This upright wall joins a driverless stacker's mast to its drive bay. Measured from floor and centre line, it meets two mast columns' flat fronts (265 to 315 mm out), a foot beam (30 to 80 mm up), side walls (inner faces 439 mm out), a deck at 140 mm, battery ledges at 392 mm and a rear panel at 1,150 mm. Two adjustable springs push it rearward with 2.0 kN each, 55 mm out and 290 mm up; drive pivot blocks sit 145 mm out, held at 105 and 160 mm; a chain bracket at 1,100 mm pulls up with 15 kN. Left-positive, it also serves a hose valve (0/200), cables (345/1,070, -157/220 and 110/1,050), a 12 mm sensor (-244/175) and a battery stop (365/1,000). Indoor use, 200 a year.

One flat plate can take the springs' push and the pivot blocks' pull, so the drive's forces close within it. I laser-cut it from 12 mm S355, 878 mm wide and 1,120 mm high, to fit between the side walls.

The springs bend it most. Between the mast columns the moment is 2.0 kN x 210 mm = 420 N m. Taken over a strip 200 mm high, less the 34 mm that the valve's hole cuts from it, that is 105 MPa.

The thickness also gives threads directly: M16 for the spring adjusters, M10 for the battery stop, and four M6 in the top edge for the rear panel. The pivot blocks get 13.5 mm clearance holes, so they can line up on their pin before they are tightened. The valve passes through a 48 mm hole and two cable runs through 40 mm holes with room for grommets. The third cable point is a 25 mm thread for a gland. Everything is cut flat; only the threads and the holes in the top edge follow.

The model, in build123d:

```python
"""Bulkhead."""

import math
from build123d import *

SIDES = (-1, 1)  # right, left
UP = (0, 0, 1)
AHEAD = (1, 0, 0)
BACK = (-1, 0, 0)
LEFT = (0, 1, 0)
CUT = Mode.SUBTRACT
PITCH = {3: 0.5, 4: 0.7, 5: 0.8, 6: 1, 8: 1.25, 10: 1.5, 12: 1.75, 16: 2}  # ISO 261, coarse
CLEAR = {3: 3.4, 4: 4.5, 5: 5.5, 6: 6.6, 8: 9, 10: 11, 12: 13.5, 16: 17.5}  # ISO 273, medium
TAP_DRILL = {3: 2.5, 4: 3.3, 5: 4.2, 6: 5, 8: 6.8, 10: 8.5, 12: 10.2, 16: 14}
DRILL_POINT = 0.3  # of the diameter, at 118 degrees


def at(point, way=UP):
    """A place whose z axis points that way; a screw there has its head on that side."""
    way = Vector(way).normalized()
    across = Vector(LEFT) if abs(way.X) > 0.7 else Vector(AHEAD)
    return Plane(point, x_dir=across - way * across.dot(way), z_dir=way).location


def within_each(places, place):
    return [each * place for each in places]


GROUND_GAP = 30
LEG_Y = 190
MAST_X = -130
MAST_DEEP = 120
MAST_HALF = 315
MAST_FRONT = MAST_X + MAST_DEEP / 2
HARNESS_Y = MAST_HALF + 18
HARNESS_Z = 1070
BODY_HALF = 445
BODY_TOP = 1150
SIDE_T = 6
BULKHEAD_T = 12
INNER_Y, BULKHEAD_X = BODY_HALF - SIDE_T, MAST_FRONT + BULKHEAD_T
REAR_PANEL_T = 3
FORK_WIDE = 180
FORK_T = 6
HEEL_T = 20
CHEEK_T = 20
FORK_INSIDE = FORK_WIDE / 2 - FORK_T
CHEEK_OUTER = LEG_Y + FORK_INSIDE - HEEL_T
PORT_Z = 200
CHAIN_Y = 75
WHEEL_WIDE = 40
JOURNAL_END = CHAIN_Y + WHEEL_WIDE / 2
SHEAVE_WIDE = 24
SHEAVE_Y = JOURNAL_END + 3 + SHEAVE_WIDE / 2
DRAW_WIRE_AT, LOW_SWITCH_Z, TOP_SWITCH_Z = (-175, -97), 175, 2035
PIVOT_Y = 120
ARM_LUG_T = 20
BUSH_FLANGE = 2
FRAME_LUG_T = 25
FRAME_LUG_SCREW_Z = (105, 160)
FRAME_LUG_Y = PIVOT_Y + ARM_LUG_T / 2 + BUSH_FLANGE + 0.5 + FRAME_LUG_T / 2
WEB_X = 95
SPRING_Y = 55
SPRING_Z = 290
TRAY_Z = 392
TRAY_T = 10
RUNNER_T = 5
BATTERY_HALF = 330
BATTERY_HIGH = 580
BATTERY_Z = TRAY_Z + TRAY_T + RUNNER_T
POSTS = [at((WEB_X, side * SPRING_Y, SPRING_Z), BACK) for side in SIDES]
LOW_SWITCH, TOP_SWITCH = (at((MAST_FRONT, CHEEK_T / 2 - CHEEK_OUTER, z), BACK) for z in (LOW_SWITCH_Z, TOP_SWITCH_Z))
CABLE_GLAND = at((BULKHEAD_X, SHEAVE_Y, 1050), AHEAD)  # takes the pull of the carriage's two cables
FRAME_LUGS = [Pos(0, side * FRAME_LUG_Y, 0) for side in SIDES]
FRAME_LUG_SCREWS = [at((MAST_FRONT, 0, z), BACK) for z in FRAME_LUG_SCREW_Z]
JACK_NUTS = within_each(POSTS, Pos(0, 0, WEB_X - MAST_FRONT))
BATTERY_STOP = at((MAST_FRONT, BATTERY_HALF + 35, BATTERY_Z + BATTERY_HIGH + 13), BACK)  # meets the lifting bar while the pack still stands on the tray
REAR_PANEL_SCREWS = [at((MAST_FRONT + BULKHEAD_T / 2, y, BODY_TOP + REAR_PANEL_T)) for y in (-400, -180, 180, 400)]


def boss(d, z0, z1, places=(Location(),), mode=Mode.ADD):
    with Locations(*[place * Pos(0, 0, (z0 + z1) / 2) for place in places]):
        Cylinder(d / 2, abs(z1 - z0), mode=mode)


def holes(places, d, depth=30, start=0):
    """Holes along the shanks of the screws that stand at those places."""
    boss(d, -start, -depth, places, CUT)


def blind_holes(places, d, depth, start=0):
    """With the drill's point."""
    holes(places, d, depth, start)
    with Locations(*[place * Pos(0, 0, -depth) * Rot(180, 0, 0) for place in places]):
        Cone(d / 2, 0, d * DRILL_POINT, align=(Align.CENTER, Align.CENTER, Align.MIN), mode=CUT)


def blind_threads(places, d, tip, start=0):
    """Tapped two pitches past the screw's tip, and drilled three pitches further."""
    tapped = tip + math.ceil(2 * PITCH[d])
    holes(places, d, tapped, start)
    blind_holes(places, TAP_DRILL[d], tapped + math.ceil(3 * PITCH[d]), start)


BULKHEAD_GROMMETS = [(HARNESS_Y + 12, HARNESS_Z), (DRAW_WIRE_AT[1] - 60, PORT_Z + 20)]

with BuildPart() as bulkhead:
    with BuildSketch(Plane.YZ.offset(MAST_FRONT)):
        with Locations((0, GROUND_GAP)):
            Rectangle(2 * INNER_Y, BODY_TOP - GROUND_GAP, align=(Align.CENTER, Align.MIN))
        with Locations(*BULKHEAD_GROMMETS):
            Circle(20, mode=CUT)
        with Locations((0, PORT_Z)):
            Circle(24, mode=CUT)  # for the burst valve
    extrude(amount=BULKHEAD_T)
    holes([LOW_SWITCH], 12)
    holes([CABLE_GLAND], 25)
    holes([lug * screw for lug in FRAME_LUGS for screw in FRAME_LUG_SCREWS], CLEAR[12])
    holes(JACK_NUTS, 16)
    holes([BATTERY_STOP], 10)
    blind_threads(REAR_PANEL_SCREWS, 6, 16, REAR_PANEL_T)

result = bulkhead.part
```
